Two battery modules, 5 kg together, stand in a row in a robot's base and are stopped at the far end by a fixed lip. Something must hold them at the near end and come away for a battery change.

Datum: the base plate's top, under the middle of the near module's end face.

1. The end face is 138 wide, from 2 to 106 mm high.
2. A foam pad 50 x 40 x 3 goes between and shall be squeezed to 2.
3. The plate has two M5 threads, 36 apart, 20 mm out from the end face.
4. Fitting and tools come from above, through a hatch 142 wide that reaches 81 mm out from the face.
5. Force from ramp and hard braking: 25 N.
6. Dry indoor use; 2,000 a year.

A push of 25 N and two screws ask for no more than an angle: 2 mm mild steel, laser-cut, bent once and zinc-plated.

The upright stands 2 mm from the battery, which sets the pad's squeeze without any adjustment. It is 60 mm high and 56 wide, so the whole pad has backing. With the force at the pad's middle, about 39 mm above the bend, stress is 25 × 39 / (56 × 2² / 6) = 26 MPa.

The foot points away from the battery. Its screws' heads then lie about 12 mm clear of the upright, where a straight hex key reaches them through the hatch. The 5.5 mm holes leave a little play for the plate's threads. At 30 mm from the battery the foot ends well inside the hatch, so the loosened keeper lifts straight out.

The part in build123d (millimetres):

```python
"""Battery keeper. An angle behind the modules, which its pad presses against the fixed lip at their far end.

The origin is the robot's, on the floor under its middle. The brief's datum lies at (0, -100, 103), and the modules stand from there toward +y.
"""

import math
from build123d import *

WALL = 3
DRAFT = 1
SKIRT_WALL = 3
FOOT_Z = 42
RING_Z = 226
WAIST_R, WAIST_Z = 214, 470
SLOPE = 10  # of the cap, down toward the door
BEZEL_Y = 88
BEZEL_Z = 963
BEZEL_TILT = 6
LIDAR_Y = 180
MOUNT_R = 212
MOUNT_BEARINGS = (45, 135, 225, 315)
TIER_SCREW_R = 219
TIER_BEARINGS = range(0, 360, 60)
CHARGE_Z = 124
SHELL_SCREW_Y, SHELL_SCREW_Z, SPOT = 9, (490, 605, 660, 742), 0.7
SHIELD_BOSS = (75, -170, 495)
VISOR_BOSS = (62, 170, 868)
CAP_POSTS = [(-84, 160, 80), (84, 160, 80), (-168, -48, 60), (-92, -55, 60)]  # x, y, length; the cap only rests on the last
PANEL, PANEL_PAD, CLAMP_X, CLAMP_REACH, CLAMP_TAB = (170, 104, 26), (16, 90, 2), 60, 62, 24  # the pad is squeezed from 3
PANEL_SEAL = 1
PANEL_BACK = WALL + PANEL_SEAL + PANEL[2]
DOOR_R = 197.5
DOOR_TOP = 900
DOOR_SCREW_R = 113
DOOR_SCREW_BEARINGS = (250, 270, 290)
BIN_H = 323.5
BIN_WALL = 2.5
BIN_FOOT = 8
BIN_FEET = [(x, y) for x in (-95, 95) for y in (-100, 100)]
TRACK_FEET = (-43, 16, 43)
TRACK_R, TRACK_BEARINGS = DOOR_R - WALL / 2, (-93.2, 5.2)
HEADER_SCREW_R = 178
HEADER_BEARINGS = (228, 270, 312)
STOUT, SHEET, THIN, BEND_R = 4, 3, 2, 4
PLATE_Z = 95
PLATE_T = 8
PLATE_TOP = PLATE_Z + PLATE_T
DECK_TOP = RING_Z - WALL
DECK_Z = DECK_TOP - STOUT
SHELF_Z = 511
SHELF_TOP = SHELF_Z + SHEET
ROOF_Z = SHELF_TOP + BIN_FOOT + BIN_WALL + BIN_H
ROOF_TOP = ROOF_Z + SHEET
CLEAR = {3: 3.4, 3.5: 3.9, 4: 4.5, 5: 5.5, 6: 6.6}  # ISO 273 medium
CASTOR_SEAT = 3  # thickness of the plate
CASTOR_HX = 56  # spacing of the plate's holes, both ways
GUIDE_WR = 15  # rail width
GUIDE_HR = 15  # rail height
GUIDE_PITCH = 60  # rail holes' pitch
GUIDE_SINK = 5.3  # counterbore depth
GUIDE_H = 28  # height from the rail's underside to the carriage's top
GUIDE_HOLES = 26  # pitch of the carriage's M4 holes, both ways
GEAR_OFF = 7  # shaft from the gearbox's middle
GEAR_RING = 31  # circle of the six M3 threads, diameter
CASTOR_AT = [(x, y) for x in (-62, 62) for y in (-157, 160)]  # as far out as they swivel, 2.5 clear of the skirt at the end of its stroke
WHEEL_D = 170
AXLE_Z = WHEEL_D / 2
CARRIER_X = 135
CARRIER_T = 30
CARRIER_FOOT_H = 40
CLAMP_GAP = 0.5
CAP_BAR, CAP_SCREW_Y = (50, 15), 17  # axle cap
GUIDE_X, GUIDE_Y, GUIDE_Z = CARRIER_X - CARRIER_T / 2 - GUIDE_H, -48, (PLATE_TOP + DECK_Z) / 2
GUIDE_BAR = (20, 40)
GUIDE_SEAT = (GUIDE_WR + 0.1, 1)
ROLL_BAR_Y = 104
FORK = (15, 40, 23)
FORK_X = 76
FORK_SCREW_Y = (12, 25)
SEAT_T = 3
WASHER, LARGE_WASHER = {3: (7, 3.2, 0.5), 4: (9, 4.3, 0.8), 5: (10, 5.3, 1)}, (12, 4.3, 1)  # ISO 7089 and ISO 7093
SPRING_Z = AXLE_Z + CLAMP_GAP + CARRIER_FOOT_H + SEAT_T
PILLAR_AT = [*((x, y) for x in (-160, 160) for y in (-128, 128)), (0, 125), (0, -203)]
BATTERY, BATTERY_Y, BATTERY_Z = (138, 96, 104), -4, PLATE_TOP + THIN  # two modules in a row, whose weight lies over the axle
TRAY_PITCH = (160, 164)
KEEPER, KEEPER_PAD, KEEPER_SCREW = (56, 28, 60), (50, 40, 2), (18, -120)  # width, foot and height; its pad is squeezed from 3
KEEPER_Y = BATTERY_Y - BATTERY[1] - KEEPER_PAD[2]
HATCH_Y = -131
CHARGE_Y = 223
CHARGE_FOOT = (24, 206)
INSULATOR = (76, 44, 15)
INSULATOR_PITCH = 60
MOTOR_WAY = (94, 55)
LOOM_WAY = (-146.8, 52)
CLIP_LEG = 8
CLIP_GRIP = 2.6
MOTOR_LEAD_D, MOTOR_CLIP_Y, MOTOR_CLIP_H, LOOM_D, LOOM_CLIP_Z = 6, 130, 30, 14, 420
POST = 20
POST_X = 145
POST_Y = 90
POST_SLOT = [(10, 3.1), (8.4, 3.1), (8.4, 5.2), (6.3, 5.2), (4.2, 3.1)]  # half a slot
BRACKET_SCREW_Z = (390, 480)
SHELF_SCREW = (171, 60)
CAMERA_PITCH = 45
LOW_CAMERA_Z = 463
HIGH_TAB_Y = 151
HIGH_TAB_ANGLE = 55
HIGH_CAMERA_AT = 25
HOUSING_PCD = 40
HOUSING_FLOOR = 4
FLANGE_PCD = 23
DOOR_ARM_Z = DOOR_TOP - WALL - SHEET
BELT_CENTRES = 159.5
BRIDGE_H = 40
BRIDGE_Z = ROOF_TOP + BRIDGE_H
BRIDGE_FEET = [(-115, 0), (-62, -30), (-40, 55), (30, 62)]
LATCH_AT = (0, -70)
LATCH_PITCH = 36
COMPUTER_AT = (0, HATCH_Y)
COMPUTER_PITCH = (164, 80)
SOCKETS_AT = (-119, -108)
SOCKETS_PITCH = (0, 54)
RESERVE_AT = (88, 143)
RESERVE_PITCH = (72, 0)
DRIVER_AT = (0, 65)
DRIVER_PITCH = (140, 70)
ROUTER_AT = (170, 0)
ROUTER_PITCH = (36, 98)
CONTACTOR_AT = (-162, 6)
CONTACTOR_PITCH = (0, 54)
FUSE_AT = (-170, -52)
FUSE_PITCH = (0, 36)
FAN = (60, 15)
FAN_AT = (-86, 147)
FAN_PITCH = 50
LIDAR_PITCH = 44
LIDAR_RISE = 5
LIDAR_FEET = [(-39, 195), (39, 195), (0, 141)]
BOARD_T, BOARD_RISE, BOARD_INSET = 1.6, 8, 5
BOARDS = {  # size, place, and where each lead plugs in
    "Power board": ((120, 84), (-61, -30, DECK_TOP + BOARD_RISE), {
        "battery": (-47, -16), "drives": (-47, 16), "charge": (-21, 34), "fan": (-9, 35), "coil": (2, 35), "left brake": (13, 35), "right brake": (23, 35),
        "lidar": (33, 35), "router": (43, 35), "release": (54, 22), "link": (44, 0), "computer": (12, -34), "loom": (26, -34), "stop": (41, -35), "reserve": (-12, -37)}),
    "Motion board": ((120, 84), (61, -30, DECK_TOP + BOARD_RISE), {
        "link": (-44, 0), "driver": (-43, 35), "drop 3": (-30, 35), "drop 1": (-18, 35), "sonar 3": (-6, 35), "sonar 2": (6, 35), "sonar 1": (18, 35),
        "drop 2": (30, 35), "drop 4": (42, 35), "ring": (53, 12), "bumper 1": (53, -12), "bumper 2": (53, -24), "drop 5": (40, -35), "computer": (0, -35), "loom": (-30, -35)}),
    "Door board": ((104, 60), (0, 108, ROOF_TOP + BOARD_RISE), {
        "supply": (-44, 8), "bus": (-44, -8), "motor": (-30, -23), "shut": (-15, -23), "lamp": (-4, -23), "latch": (12, -23), "open": (34, -23),
        "panel": (44, 8)}),
}
SIDES = (-1, 1)
FLIP = Rot(180, 0, 0)


def tan(degrees):
    return math.tan(math.radians(degrees))


def polar(radius, bearing):
    return radius * math.cos(math.radians(bearing)), radius * math.sin(math.radians(bearing))


def facing(point, way):
    """A place whose z axis points that way."""
    way = Vector(way)
    return Plane(point, x_dir=Vector(0, 0, 1).cross(way) if way.X or way.Y else (1, 0, 0), z_dir=way).location


def sloped(z, y=0, tilt=SLOPE):
    """A plane that falls toward the door."""
    return Plane((0, y, z), x_dir=(1, 0, 0), z_dir=(0, -tan(tilt), 1))


def waist_r(z):
    return WAIST_R - (z - WAIST_Z) * tan(DRAFT)


def on_seam(side, y, z, depth=0):
    """A place on the side seam, looking outward, so deep under the skin."""
    return facing((side * waist_r(z), y, z), (side, 0, tan(DRAFT))) * Pos(0, 0, -depth)


BEZEL_PLANE = sloped(BEZEL_Z, BEZEL_Y, BEZEL_TILT)
CLAMP_KNEES = [BEZEL_PLANE.from_local_coords((0, s * CLAMP_REACH, -PANEL_BACK - PANEL_PAD[2])) for s in SIDES]
CLAMP_SCREWS = [(x * CLAMP_X, knee.Y + s * (CLAMP_TAB - 8), knee.Z) for x in SIDES for s, knee in zip(SIDES, CLAMP_KNEES)]


def corners(across, along, about=(0, 0)):
    """The two or four points of a hole pattern."""
    return sorted({(about[0] + x * across / 2, about[1] + y * along / 2) for x in SIDES for y in SIDES})


def above(z, points):
    return [Pos(x, y, z) for x, y in points]


def below(z, points):
    return [Pos(x, y, z) * FLIP for x, y in points]


def within(places, spots):
    return [place * spot for place in places for spot in spots]


def board_holes(name):
    return corners(*(size - 2 * BOARD_INSET for size in BOARDS[name][0]))


CASTORS = within(above(PLATE_Z, CASTOR_AT), [Rot(0, 0, -90)])
CARRIERS = above(AXLE_Z, corners(2 * CARRIER_X, 0))
GUIDE_POST_AT = corners(2 * (GUIDE_X + GUIDE_SEAT[1]) - GUIDE_BAR[0], 0, (0, GUIDE_Y))
GUIDES = [facing((side * GUIDE_X, GUIDE_Y, GUIDE_Z), (side, 0, 0)) * Rot(0, 0, 90) for side in SIDES]
CARRIAGE_WASHERS = within(GUIDES, above(GUIDE_H + CARRIER_T, corners(GUIDE_HOLES, GUIDE_HOLES)))
FORKS = above(PLATE_TOP, corners(2 * FORK_X, 0, (0, ROLL_BAR_Y)))
SPRING_AT = corners(2 * CARRIER_X, 0)
MOUNT_AT = [polar(MOUNT_R, bearing) for bearing in MOUNT_BEARINGS]
CHARGE_FACE = facing((0, CHARGE_Y, CHARGE_Z), (0, 1, 0))
CLIP_STANDOFFS = [Pos(side * (MOTOR_WAY[0] + MOTOR_LEAD_D / 2 + CLIP_LEG), MOTOR_CLIP_Y, PLATE_TOP) * Rot(0, 0, turn) for side, turn in zip(SIDES, (180, 0))]
CLIPS = [*within(CLIP_STANDOFFS, [Pos(0, 0, MOTOR_CLIP_H)]),
         facing((-POST_X - POST / 2, LOOM_WAY[1] - LOOM_D / 2 - CLIP_LEG, LOOM_CLIP_Z), (1, 0, 0)) * Rot(0, 0, 180)]
CLIP_WASHERS = within(CLIPS, [Pos(0, 0, CLIP_GRIP)])
POST_AT = corners(2 * POST_X, 2 * POST_Y)
SLOT_NUTS = [facing((x + math.copysign(POST_SLOT[1][0], x), y, z), (x, 0, 0)) * Rot(0, 0, 90) for x, y in POST_AT for z in BRACKET_SCREW_Z]
BRACKET_WASHERS = within(SLOT_NUTS, [Pos(0, 0, POST / 2 - POST_SLOT[1][0] + STOUT)])
TRACKS = [Rot(0, 0, bearing) for bearing in TRACK_BEARINGS]
CAMERAS = [facing((0, SHIELD_BOSS[1], LOW_CAMERA_Z), (0, -1, 0)),
           facing((0, HIGH_TAB_Y, ROOF_Z + SHEET / 2), (0, *polar(1, HIGH_TAB_ANGLE - 90))) * Pos(0, HIGH_CAMERA_AT, SHEET / 2)]
DOOR_MOTOR = Pos(-BELT_CENTRES, 0, BRIDGE_Z) * Rot(0, 0, 90)
GEAR_HOLES = [(x, y - GEAR_OFF) for x, y in (polar(GEAR_RING / 2, bearing) for bearing in range(30, 360, 60))]
BRIDGE_TOP = BRIDGE_Z + THIN
LATCH_HOLES = corners(LATCH_PITCH, 0, LATCH_AT)
BOARD_STANDOFFS = [Pos(place) * spot for name, (_, place, _) in BOARDS.items() for spot in above(-BOARD_RISE, board_holes(name))]
UNITS = {"Computer": Pos(*COMPUTER_AT, DECK_TOP), "Wheel driver": Pos(*DRIVER_AT, DECK_TOP), "Router": Pos(*ROUTER_AT, DECK_TOP),
         "Contactor": Pos(*CONTACTOR_AT, DECK_TOP), "Fuse holder": Pos(*FUSE_AT, DECK_TOP),
         "Battery sockets": Pos(*SOCKETS_AT, DECK_TOP), "Reserve pack": Pos(*RESERVE_AT, DECK_TOP),
         "Lidar": Pos(0, LIDAR_Y, DECK_TOP + LIDAR_RISE + SHEET), "Touch panel": BEZEL_PLANE.location}
SCREWS = {  # the standard, and the place under each head; those of the chassis and the door drive are locked by a nylon patch (DIN 267-28)
    "Castor screw": ("ISO7380 M5x10", within(CASTORS, below(-CASTOR_SEAT, corners(CASTOR_HX, CASTOR_HX)))),
    "Guide foot screw": ("ISO4762 M6x16", below(PLATE_Z, GUIDE_POST_AT)),
    "Guide head screw": ("ISO7380 M6x16", above(DECK_TOP, GUIDE_POST_AT)),
    "Rail screw": ("ISO4762 M4x16", within(GUIDES, above(GUIDE_HR - GUIDE_SINK, corners(GUIDE_PITCH, 0)))),
    "Carriage screw": ("ISO4762 M4x35", within(CARRIAGE_WASHERS, [Pos(0, 0, WASHER[4][2])])),
    "Fork screw": ("ISO7380 M4x30", within(FORKS, above(FORK[2], [(0, y) for y in FORK_SCREW_Y]))),
    "Axle screw": ("ISO4762 M6x25", within(CARRIERS, below(-CLAMP_GAP - CAP_BAR[1], corners(0, 2 * CAP_SCREW_Y)))),
    "Lower seat screw": ("ISO4762 M4x10", above(SPRING_Z + LARGE_WASHER[2], SPRING_AT)),
    "Upper seat screw": ("ISO4762 M4x8", below(DECK_Z - SEAT_T - LARGE_WASHER[2], SPRING_AT)),
    "Tray screw": ("ISO4762 M5x8", above(BATTERY_Z, corners(*TRAY_PITCH, (0, BATTERY_Y)))),
    "Keeper screw": ("ISO4762 M5x8", above(PLATE_TOP + THIN, corners(2 * KEEPER_SCREW[0], 0, (0, KEEPER_SCREW[1])))),
    "Clip screw": ("ISO7380 M4x8", within(CLIP_WASHERS, [Pos(0, 0, WASHER[4][2])])),
    "Charge bracket screw": ("ISO4762 M5x10", below(PLATE_Z - STOUT, corners(2 * CHARGE_FOOT[0], 0, (0, CHARGE_FOOT[1])))),

    "Insulator screw": ("ISO7380 M4x20", within([CHARGE_FACE], above(INSULATOR[2], corners(INSULATOR_PITCH, 0)))),
    "Pillar foot screw": ("ISO4762 M6x16", below(PLATE_Z, PILLAR_AT)),
    "Pillar head screw": ("ISO4762 M6x16", above(DECK_TOP, PILLAR_AT)),
    "Post foot screw": ("ISO4762 M6x16", below(DECK_Z, POST_AT)),
    "Post head screw": ("ISO4762 M6x16", above(ROOF_TOP, POST_AT)),
    "Skirt screw": ("ISO7380 M4x12", below(FOOT_Z - SKIRT_WALL, MOUNT_AT)),
    "Tier screw": ("ISO7380 M4x8", above(RING_Z, [polar(TIER_SCREW_R, bearing) for bearing in TIER_BEARINGS])),
    "Computer screw": ("ISO7380 M4x6", within([UNITS["Computer"]], above(THIN, corners(*COMPUTER_PITCH)))),
    "Unit screw": ("ISO7380 M4x6", above(DECK_TOP + THIN, [hole for pitch, place in (
        (DRIVER_PITCH, DRIVER_AT), (ROUTER_PITCH, ROUTER_AT), (CONTACTOR_PITCH, CONTACTOR_AT), (FUSE_PITCH, FUSE_AT),
        (SOCKETS_PITCH, SOCKETS_AT), (RESERVE_PITCH, RESERVE_AT)) for hole in corners(*pitch, place)])),
    "Fan screw": ("ISO7380 M4x20", above(DECK_TOP + FAN[1], corners(FAN_PITCH, FAN_PITCH, FAN_AT))),
    "Board screw": ("ISO7380 M3x6", within(BOARD_STANDOFFS, [Pos(0, 0, BOARD_RISE + BOARD_T)])),
    "Board foot screw": ("ISO7380 M3x6", within(BOARD_STANDOFFS[8:], below(-SHEET, [(0, 0)]))),
    "Lidar screw": ("ISO7380 M3x8", below(DECK_TOP + LIDAR_RISE, corners(LIDAR_PITCH, LIDAR_PITCH, (0, LIDAR_Y)))),
    "Lidar plate screw": ("ISO7380 M3x6", above(DECK_TOP + LIDAR_RISE + SHEET, LIDAR_FEET)),
    "Bracket screw": ("ISO7380 M5x10", within(BRACKET_WASHERS, [Pos(0, 0, WASHER[5][2])])),
    "Shelf screw": ("ISO7380 M4x8", above(SHELF_TOP, corners(2 * SHELF_SCREW[0], 2 * SHELF_SCREW[1]))),
    "Bin screw": ("TAPPING 2.9x9.5", below(SHELF_Z, BIN_FEET)),
    "Track screw": ("TAPPING 3.5x19", within(TRACKS, below(SHELF_Z, [polar(TRACK_R, bearing) for bearing in TRACK_FEET]))),
    "Camera screw": ("ISO7380 M3x8", within(CAMERAS, below(-SHEET, corners(CAMERA_PITCH, 0)))),
    "Shield screw": ("TAPPING 3.5x13", [facing((side * SHIELD_BOSS[0], SHIELD_BOSS[1] + SHEET, SHIELD_BOSS[2]), (0, 1, 0)) for side in SIDES]),
    "Visor screw": ("TAPPING 3.5x13", [facing((side * VISOR_BOSS[0], VISOR_BOSS[1] - SHEET, VISOR_BOSS[2]), (0, -1, 0)) for side in SIDES]),
    "Header screw": ("TAPPING 3.5x13", below(ROOF_Z, [polar(HEADER_SCREW_R, bearing) for bearing in HEADER_BEARINGS])),
    "Housing screw": ("ISO7380 M4x10", below(ROOF_Z, [polar(HOUSING_PCD / 2, bearing) for bearing in (0, 120, 240)])),
    "Spindle screw": ("ISO7380 M4x8", below(ROOF_TOP + HOUSING_FLOOR - LARGE_WASHER[2], [(0, 0)])),
    "Motor screw": ("ISO7380 M3x5", within([DOOR_MOTOR], above(THIN + WASHER[3][2], GEAR_HOLES[::2]))),
    "Bridge screw": ("ISO7380 M4x8", above(BRIDGE_TOP, BRIDGE_FEET)),
    "Bridge foot screw": ("ISO7380 M4x8", below(ROOF_Z, BRIDGE_FEET)),
    "Latch screw": ("ISO7380 M3x10", below(ROOF_Z, LATCH_HOLES)),
    "Arm screw": ("ISO7380 M4x8", above(DOOR_ARM_Z + SHEET, [polar(FLANGE_PCD / 2, bearing) for bearing in (60, 180, 300)])),
    "Door screw": ("ISO7380 M3x6", above(DOOR_TOP, [polar(DOOR_SCREW_R, bearing) for bearing in DOOR_SCREW_BEARINGS])),
    "Clamp screw": ("TAPPING 3.5x9.5", [Pos(x, y, z - THIN) * FLIP for x, y, z in CLAMP_SCREWS]),
    "Cap screw": ("ISO7380 M4x8", below(ROOF_Z, [post[:2] for post in CAP_POSTS])),
    "Shell screw": ("ISO7380 M4x8", [on_seam(side, half * SHELL_SCREW_Y, z, SPOT) for half in SIDES for z in SHELL_SCREW_Z for side in SIDES]),
}


def at(name):
    return SCREWS[name][1]


def bent_section(path, thickness=SHEET, radius=BEND_R):
    """The section of a bent sheet whose middle follows the path."""
    points = [Vector(p) for p in path]
    normals = [(b - a).normalized().rotate(Axis.Z, 90) for a, b in zip(points, points[1:])]
    mitres = [(a + b) / (1 + a.dot(b)) * (thickness / 2) for a, b in zip(normals[:1] + normals, normals + normals[-1:])]
    with BuildSketch() as section:
        Polygon(*[p - m for p, m in zip(points, mitres)], *[p + m for p, m in zip(points, mitres)][::-1], align=None)
        for point, mitre, a, b in zip(points[1:], mitres[1:], normals, normals[1:]):
            inward = mitre * math.copysign(1, a.cross(b).Z)
            fillet(section.vertices().sort_by_distance(point + inward)[0], radius)
            fillet(section.vertices().sort_by_distance(point - inward)[0], radius + thickness)
    return section.sketch


def drilled(*groups, depth=25):
    """Holes in line with places: each group is a diameter and its places."""
    with BuildPart() as holes:
        for diameter, places in groups:
            with Locations(*places):
                Cylinder(diameter / 2, 2 * depth)
    return holes.part


width, foot, height = KEEPER
y, z = KEEPER_Y - THIN / 2, PLATE_TOP + THIN / 2
with BuildPart() as keeper:
    with BuildSketch(Plane.YZ):
        add(bent_section([(KEEPER_Y - foot, z), (y, z), (y, PLATE_TOP + height)], THIN, THIN))
    extrude(amount=width / 2, both=True)
    add(drilled((CLEAR[5], at("Keeper screw"))), mode=Mode.SUBTRACT)

result = keeper.part
```
